This compound gear takes the drive from a servo's motor pinion and passes it on at 4.5:1. It turns freely on a fixed 0.98 mm steel pin. Heights are from the 3.6 mm thrust pad it rests on; the deck round that pad is 0.2 lower.

Input: nylon pinion, 9 teeth, module 0.2, 20°, shift +0.45, tip radius 1.18, 5.5 mm away, toothed from −0.45 to 1.85. We want 5:1, with 0.08 mm of play beyond tight mesh.

Output: acetal wheel, 45 teeth, module 0.2, 25°, shift −0.29, tip radius 4.70, 5.6 mm away, from 0.9 to 2.65. Play 0.05.

A 1.4 mm shaft stands on that second axis, and the next gear on the pin starts at 2.85. Speed 4,200 rpm; 6.8 mN m at stall; greased, dry or damp air. Acetal walls must be at least 0.4 mm. Yearly need: 200,000.

The small end decides the material. Ten teeth at this module leave a rim of 0.32 mm over the bore, too thin for acetal in this shop, so the gear is moulded in nylon.

The wheel has 45 teeth. Its tip radius of 4.69 mm passes the neighbouring shaft with 0.2 mm to spare. A face of 0.65 mm is enough for the lightly loaded input and leaves 0.2 mm below the next wheel. The pinion fills the remaining height, for 2.75 mm overall and 0.05 mm of end play at each face. Its shift of +0.55 strengthens its teeth, which push with 6.8 / 1.02 = 6.7 N at stall.

The bore is 1.01 mm, 0.03 over the pin. Three pin gates feed the wheel evenly, to keep it round. They sit in hollows outside the thrust pad, only 0.15 deep because the web is thin, so no gate stub can rub the deck.

CAD program (CadQuery, mm):

```python
"""First gear. Its origin lies in its underside, 0.05 above the thrust pad; first_z and third_z are heights above the servo's base."""

import math
import cadquery as cq


class Stage:
    def __init__(self, module, pressure_angle, pinion, wheel, shift, pinion_addendum, wheel_addendum, centres, play, clearance, heading, phase):
        self.module = module
        self.pressure_angle = pressure_angle
        self.pinion = pinion
        self.wheel = wheel
        self.shift = shift
        self.pinion_addendum = pinion_addendum
        self.wheel_addendum = wheel_addendum
        self.centres = centres
        self.play = play
        self.clearance = clearance
        self.heading = heading
        self.phase = phase


lead_in, lead_in_flare = 0.3, 0.15  # depth of a bore's lead-in, and how much wider it is a side
centres = 5.6
motor_centres = 5.5
stages = [
    Stage(0.2, 20, 9, 45, 0.45, 0.95, 1.3, motor_centres, 0.08, 0.085, 0, 0),
    Stage(0.2, 25, 10, 45, 0.55, 0.85, 1.3, centres, 0.05, 0.07, 0, 0),
    Stage(0.35, 25, 8, 24, 0.6, 0.8, 1.2, centres, 0.03, 0.06, 180, 0),
    Stage(0.35, 25, 8, 24, 0.2, 0.95, 0.95, centres, 0.02, 0.07, 0, 0.5),
]
first_z, first_face = 14.9, 0.65  # underside and face of the wheel
third_z = 17.7
end_play = 0.05
first_top = third_z - end_play
pin_diameter = 0.98
bore_play = 0.03
gate_count, gate_circle, dimple_diameter = 3, 5.2, 1.4  # each wheel is fed by a ring of sunk pin gates
first_dimple = 0.15
idler_bore = pin_diameter + bore_play


def polar(radius, radians):
    return radius * math.cos(radians), radius * math.sin(radians)


def involute(angle):
    return math.tan(angle) - angle


def wheel_shift(stage):
    """The wheel's profile shift that brings a stage to its centres."""
    alpha, teeth = math.radians(stage.pressure_angle), stage.pinion + stage.wheel
    working = math.acos(stage.module * teeth / 2 * math.cos(alpha) / (stage.centres - stage.play))
    return (involute(working) - involute(alpha)) * teeth / (2 * math.tan(alpha)) - stage.shift


def tip_radii(stage):
    return (stage.module * (stage.pinion / 2 + stage.shift + stage.pinion_addendum),
            stage.module * (stage.wheel / 2 + wheel_shift(stage) + stage.wheel_addendum))


def gear_outline(stage, teeth, shift, tip, mate_tip, phase):
    """Involute teeth whose flanks run tangentially into a full-round root; phase is in pitches, from a tooth on +x."""
    alpha, pitch = math.radians(stage.pressure_angle), 2 * math.pi / teeth
    base = stage.module * teeth / 2 * math.cos(alpha)
    root = stage.centres - mate_tip - stage.clearance

    def half(radius):
        return (math.pi / 2 + 2 * shift * math.tan(alpha)) / teeth + involute(alpha) - involute(math.acos(min(base / radius, 1)))

    # The root's round touches the root circle, and both flanks at their foot
    centre = root
    for _ in range(50):
        rounding = base * (pitch / 2 - half(centre))
        centre = (centre + root + rounding) / 2
    foot = math.hypot(base, math.sqrt(max(centre**2 - base**2, 0)) - rounding)

    flank = [foot + (tip - foot) * (k / 5) ** 1.5 for k in range(6)]
    outline = cq.Workplane("XY")
    for tooth in range(teeth):
        mid = (tooth + phase) * pitch
        outline = (
            outline
            .spline([polar(r, mid - half(r)) for r in flank])
            .threePointArc(polar(tip, mid), polar(tip, mid + half(tip)))
            .spline([polar(r, mid + half(r)) for r in reversed(flank)])
            .threePointArc(polar(root, mid + pitch / 2), polar(foot, mid + pitch - half(foot)))
        )
    return outline.close()


def pinion_outline(number):
    stage = stages[number]
    return gear_outline(stage, stage.pinion, stage.shift, *tip_radii(stage), stage.pinion * stage.heading / 360 + stage.phase)


def wheel_outline(number):
    stage = stages[number]
    return gear_outline(stage, stage.wheel, wheel_shift(stage), *reversed(tip_radii(stage)), stage.wheel * (stage.heading + 180) / 360 + 0.5 - stage.phase)


def gate_dimples(depth):
    """Hollows in a wheel's underside that keep the stubs of its gates out of the way."""
    dimple = cq.Solid.makeCone(dimple_diameter / 2, dimple_diameter / 2 - depth, depth)
    return (
        cq.Workplane("XY")
        .polarArray(gate_circle / 2, 0, 360, gate_count)
        .eachpoint(lambda location: dimple.moved(location))
    )


# 45-tooth wheel and 10-tooth pinion, low on the idler pin
wheel = wheel_outline(0).extrude(first_face)
pinion = pinion_outline(1).extrude(first_top - first_z - first_face).translate((0, 0, first_face))

result = (
    wheel.union(pinion)
    .cut(gate_dimples(first_dimple))
    .faces(">Z").workplane(origin=(0, 0, 0))
    .hole(idler_bore)
    .cut(cq.Solid.makeCone(idler_bore / 2 + lead_in_flare, idler_bore / 2, lead_in))
)
```
